Players turn this with thumb and finger to tune one string, often in the dark, with damp hands.

Datum: the shaft's axis and the washer face on which the button seats. The shaft is 3.94 mm across with two flats 3.2 mm apart, and stands 5.2 mm out of that face. The washer is 7 mm across. An M2 x 10 pan-head screw, its head 4 mm across and 1.6 mm high, enters the shaft's end from outside and has to pull the button against the washer. It needs about 4 mm of thread in the shaft.

The neighbouring shafts are parallel, 22 mm to either side, and carry the same button at any angle. The headstock's edge ends 5.5 mm before the washer face.

Torque is about 0.1 N m. Black, smooth to the touch, 9,000 a year.

A flat oval gives fingers a lever that a round knob lacks. At its widest it is 17.5 mm by 7 mm, so 0.1 N m needs only 0.1 / 0.0175 = 6 N from each finger. Two neighbours pointing at each other still keep 4.5 mm apart.

This shape suits zinc die casting, tumbled and plated with black nickel. It swells to its widest section 6.5 mm from the seat and shrinks again to the end at 13 mm, so the tool parts there and both halves release.

One core pin forms the socket with its flats, 0.16 mm wider than the shaft's and slightly tapered. The socket is 6 mm deep, so the 5.2 mm shaft doesn't bottom and the screw really presses on the washer. The thinnest wall beside it is about 1.3 mm.

From the other side, a second pin forms the screw's hole and a recess 2 mm deep that hides the head.

CAD program (CadQuery, mm):

```python
"""Tuner button."""

import math

import cadquery as cq

WORM_SHAFT = 4
WORM_FLATS = 3.2
BUTTON = [(0, 9, 6.2), (3.5, 16.5, 6.8), (6.5, 17.5, 7), (10, 16.5, 6.8), (13, 11, 6.2)]  # along, wide, thick
BUTTON_SOCKET = 6
BUTTON_SEAT = 11


def turned(*profile):
    """A solid of revolution about z from points (r, z)."""
    return cq.Workplane("XZ").polyline(profile).close().revolve(360, (0, 0), (0, 1))


button = cq.Workplane("XY")
below = 0
for z, wide, thick in BUTTON:
    button = button.workplane(offset=z - below).ellipse(wide / 2, thick / 2, rotation_angle=90)
    below = z
button = button.loft(ruled=True, combine=False)

radius = WORM_SHAFT / 2 + 0.07
flat = (WORM_FLATS + 0.16) / 2
corner = math.sqrt(radius**2 - flat**2)
socket = (
    cq.Workplane("XY")
    .moveTo(flat, corner)
    .threePointArc((0, radius), (-flat, corner))
    .lineTo(-flat, -corner)
    .threePointArc((0, -radius), (flat, -corner))
    .close()
    .extrude(BUTTON_SOCKET, taper=0.7)
)
screw_hole = turned((0, BUTTON_SOCKET), (1.1, BUTTON_SOCKET), (1.3, BUTTON_SEAT), (2.1, BUTTON_SEAT), (2.25, BUTTON[-1][0]), (0, BUTTON[-1][0]))

result = button.cut(socket).cut(screw_hole)
```
